At the end of a machine's stroke this piece presses the roller of a limit switch and keeps it pressed until the hard stop. It sits on a flat steel face with two M6 threads 30 mm apart along the motion. The roller is 16 mm in diameter and 12 mm wide. Its middle runs 30 or 32 mm out from that face, depending on the axis, and the next moving wall is 47 mm out. Where the roller runs at 30 mm, the edge of a welded plate lies 20 mm behind the contact surface; it starts 45 mm along the motion from the middle of the two threads, at one end only. The contact surface lies 10 mm to one side of the line of threads and presses the roller in by 3 mm, adjustable by 1 mm. The piece passes the roller's middle by 10 mm at up to 33 mm/s. 120 a year.

The roller's outer edge can lie 32 + 6 = 38 mm from the mounting face, so the striker is 40 mm wide, which leaves 7 mm to the wall; washers and screw heads take 5 of them. It is milled from 40 x 20 mm S235 flat bar, 86 mm long, and zinc plated.

Both ends slope at 35° to the motion, so the roller climbs gently from either side. Between the slopes a flat of 29 mm remains. It reaches 14 mm beyond the middle, so the switch is still pressed when the machine has run on 10 mm to its stop.

The two screw holes run through the full width at half height, 10 mm under the contact surface. They are 8 mm in diameter for M6 screws, which gives the 1 mm of setting either way. The welded plate limits the length: the striker ends 43 mm from its middle, 2 mm short of the plate's edge. If it were 110 mm long, the last 10 mm of its back would lie against that edge, and it could only be set toward the roller.

The model, in CadQuery:

```python
"""Striker."""

import math
import cadquery as cq

STRIKER, STRIKER_RAMP, STRIKER_SCREWS = (86, 20, 40), 55, 30  # its end stays 2 short of the welded plate's edge
BOTH = (-1, 1)


def pair(span, x=0, y=0):
    return [(x + s * span / 2, y) for s in BOTH]


def mirrored(points):
    """An outline from its right half."""
    return [*points, *((-x, y) for x, y in reversed(points))]


length, height, width = STRIKER
striker = (
    cq.Workplane("XY")
    .polyline(mirrored([(length / 2, 0), (length / 2 - height * math.tan(math.radians(STRIKER_RAMP)), height)]))
    .close()
    .extrude(width)
    .faces(">Z")
    .workplane(origin=(0, 0, 0))
    .pushPoints(pair(STRIKER_SCREWS, y=height / 2))
    .hole(8)  # wide for M6: it is set 1 either way to its switch
)

result = striker
```
